A hard forearm shell presses down on a child's arm and needs padding inside. Datum: the wrist axis, x forward, z up.

- The shell's roof is flat at z = 15.2 over a width of 23.7 mm, then turns down each side at 11 mm radius into the flanks.
- At roof height the shell runs from x = -79 to about x = -10.
- In front of it, a gap to the moving hand shuts when the wrist bends back. Skin must be kept out of it.
- On both flanks a strap enters at about z = 8 and must stay free.
- The arm, 45 mm wide and 38 mm deep, presses on the roof with about 100 N, mostly at the front.
- At least 12 mm must remain between the wrist axis and the padding.
- All-day skin contact, sweat, up to 40 °C.
- 30 a year.

Self-adhesive medical foam needs no fastening that could touch the skin, and it bends to the 11 mm shoulders by hand. A thickness of 3 mm puts its face at z = 12.2. On the flat roof alone, 100 N over 69 × 23.7 mm is 0.06 MPa on average, and more toward the front.

It is one plain rectangle, 73 mm long and about 47 mm wide at mid-thickness. Across the arm it covers the roof and runs 66° round each shoulder, stopping where the straps come in, so that no tape lies on foam. Lengthwise it starts at the shell's rear edge and ends at x = -6. The last 4 mm stand out in front of the roof and hold the skin away from the closing gap.

A rectangle is cut with a knife along a template; 30 a year don't pay for a cutting die.

The model, in build123d:

```python
"""Gauntlet liner. X from its rear end, 79 mm behind the wrist axis; Y from the shell's middle, Z from that axis."""

from math import atan2, copysign, cos, degrees, radians, sin, tan
from build123d import *

EDGE_BREAK = 0.5
FLOOR_Z = -8
CUFF_HALF = 27.6
CUFF_TOP = 20
CUFF_ROOF_T = 4.8
CUFF_WALL = 3
RAIL_SPLAY = 8  # the flanks' inner faces open to 51.2 at their lower edge, where the forearm is widest
CUFF_KNEE_Z = -0.5
CUFF_LEAN = 15
CUFF_KNEE_R = 10
CUFF_INSIDE_R = 11
LINER_T = 3
CUFF_LINER_X, CUFF_LINER_WING = (-79, -6), 66  # it runs on past the roof's front edge, and holds the skin out of the closing gap
SIDES = (-1, 1)


def both_halves(half):
    """Corners (y, z, radius) from the middle outward, with their mirror images before them."""
    return [(-y, z, r) for y, z, r in reversed(half) if y] + half


def bends(corners):
    """Each rounded corner of a line as (start, centre, end, radius, degrees turned to the left)."""
    found = []
    for before, (y, z, radius), after in zip(corners, corners[1:], corners[2:]):
        corner = Vector(y, z)
        come, go = (corner - Vector(before[:2])).normalized(), (Vector(after[:2]) - corner).normalized()
        turn = atan2(come.cross(go).Z, come.dot(go))
        setback = radius * tan(abs(turn) / 2)
        start = corner - come * setback
        centre = start + Vector(-come.Y, come.X) * copysign(radius, turn)
        found.append((start, centre, corner + go * setback, radius, degrees(turn)))
    return found


def rounded_line(corners):
    """The straights and arcs through corners (y, z, radius)."""
    edges, last = [], Vector(corners[0][:2])
    for start, centre, end, radius, _ in bends(corners):
        crest = centre + ((start + end) / 2 - centre).normalized() * radius
        edges += [Edge.make_line(last, start), Edge.make_three_point_arc(start, crest, end)]
        last = end
    return [*edges, Edge.make_line(last, corners[-1][:2])]


def beside(corners, gap):
    """The corners of the parallel line that lies gap to the left."""
    ways = [(Vector(b[:2]) - Vector(a[:2])).normalized() for a, b in zip(corners, corners[1:])]
    moved = []
    for (y, z, radius), come, go in zip(corners, ways[:1] + ways, ways + ways[-1:]):
        shift = (come + go) * (gap / (1 + come.dot(go)))
        moved.append((y - shift.Y, z + shift.X, radius and radius - gap * copysign(1, come.cross(go).Z)))
    return moved


def band(corners, thickness):
    """The section of a strip of even thickness about its middle line."""
    left, right = (beside(corners, side * thickness / 2) for side in SIDES)
    ends = [Edge.make_line(left[k][:2], right[k][:2]) for k in (0, -1)]
    face = Face(Wire([*rounded_line(left), *rounded_line(right), *ends]))
    return face if face.normal_at().Z > 0 else -face


CUFF_INSIDE_HALF, CUFF_ROOF_Z = CUFF_HALF - CUFF_WALL, CUFF_TOP - CUFF_ROOF_T
INSIDE_KNEE_Z = CUFF_KNEE_Z - CUFF_WALL * tan(radians(CUFF_LEAN / 2))
CUFF_INSIDE = [(CUFF_INSIDE_HALF - (CUFF_ROOF_Z - INSIDE_KNEE_Z) * tan(radians(CUFF_LEAN)), CUFF_ROOF_Z, CUFF_INSIDE_R),
               (CUFF_INSIDE_HALF, INSIDE_KNEE_Z, CUFF_KNEE_R - CUFF_WALL),
               (CUFF_INSIDE_HALF + (INSIDE_KNEE_Z - 2 * FLOOR_Z) * tan(radians(RAIL_SPLAY)), 2 * FLOOR_Z, 0)]


def gauntlet_liner_line():
    """Under the roof and round its shoulders, down to the straps."""
    wing, radius = radians(CUFF_LINER_WING), CUFF_INSIDE_R - LINER_T / 2
    setback = radius * tan(wing / 2)
    y, z = bends([(0, CUFF_ROOF_Z, 0), *CUFF_INSIDE])[0][0].X + setback, CUFF_ROOF_Z - LINER_T / 2
    last = setback + EDGE_BREAK
    return both_halves([(y, z, radius), (y + last * cos(wing), z - last * sin(wing), 0)])


line = gauntlet_liner_line()
thickness = LINER_T
width = CUFF_LINER_X[1] - CUFF_LINER_X[0]

with BuildPart() as piece:
    with BuildSketch(Plane.YZ):
        add(band(line, thickness))
    extrude(amount=width)

result = piece.part
```
